- Carries a robot's main breaker and eight brake-release buttons behind a window in its rear cover.
- Datum: the breaker's centre, with heights measured up from it.
- Breaker: 19 mm round nose, M4 threads 21 mm above and below its centre; its body behind reaches 26 mm up and down.
- Buttons: 11.9 mm bodies, 17 mm heads, in one column above the breaker.
- Window: 28 mm wide, centred on the column, from −29 to +199 mm.
- Supports: three brass pillars, 75 mm long with M4 threads, 19 mm toward the robot's middle, at −20, 85 and 190 mm.
- The cover's inside is about 3 mm behind the plate's face, and 1.3 mm at the plate's upper outer corner, where the cover curves in. The breaker's rocker stands 5 mm out of that face, so the cover is drawn 6 mm back before it slides off sideways.
- A press of 30 N on any button must not make the plate feel soft.
- One per robot, 50 a year, dry indoor air.

Everything sits in one plane, so a flat laser-cut plate is enough: 1.9 mm mild steel, tumbled and painted black.

- The plate is 47 × 242 mm. It runs past the window on all sides, so no gap shows beside it.
- The pillar screws lie just outside the window's edge and stay hidden behind the cover.
- The buttons start 45 mm above the breaker, clear of its body, and follow every 20 mm. That leaves 3 mm between heads, and the top one still ends 5 mm inside the window.
- Their holes are 12.1 mm, a close fit for bonding. Paint on their walls could fill the 0.1 mm left round the bodies, so they are masked before painting.
- The breaker's hole is 20 mm, for its 19 mm nose.
- A 30 N press midway between pillars 105 mm apart gives 790 N mm. Across a button hole the plate has 21 mm³, so bending stays near 38 MPa.
- The same press makes the plate sag 0.17 mm. The buttons stand 19 mm beside the pillars, so it also twists the plate and tilts the pillars, which adds about 0.1 mm. Under 0.3 mm in all doesn't feel soft.

The part in CadQuery (millimetres):

```python
"""Switch plate. x runs across the robot from its middle and y up from the ground, so the breaker's centre lies at (-104, 905); the face at z = 0 shows in the window."""

import cadquery as cq

CLEAR = {2.5: 2.9, 3: 3.4, 4: 4.5, 5: 5.5, 6: 6.6, 8: 9, 10: 10.5}
SHEET = 1.9  # the plate's thickness


def pair(x, y):
    return [(-x, y), (x, y)]


BOND = 0.1  # glue line
BUTTON_HOLE = 12
POST_X = 85
SWITCH_X, BREAKER_Z, BREAKER_HOLE, BREAKER_SCREWS = -104, 905, 20, pair(21, 0)  # breaker and release buttons stand on the frame, behind a window in the left rear shell
RELEASES = [(SWITCH_X, 950 + 20 * k) for k in range(8)]  # one button frees the wheels' brakes, one the lift's, and one each joint's
SWITCH_PLATE = (47, 242, 4, (SWITCH_X + 3.5, 990))
SWITCH_POSTS = [(-POST_X, z) for z in (885, 990, 1095)]

width, height, corner, centre = SWITCH_PLATE

plate = (
    cq.Workplane("XY")
    .center(*centre)
    .rect(width, height)
    .extrude(SHEET)
    .edges("|Z")
    .fillet(corner)
)

for d, at in (
    (BREAKER_HOLE, [(SWITCH_X, BREAKER_Z)]),
    (BUTTON_HOLE + BOND, RELEASES),
    (CLEAR[4], SWITCH_POSTS + [(SWITCH_X, BREAKER_Z + up) for up, _ in BREAKER_SCREWS]),
):
    plate = plate.cut(cq.Workplane("XY").pushPoints(at).circle(d / 2).extrude(SHEET))

result = plate
```
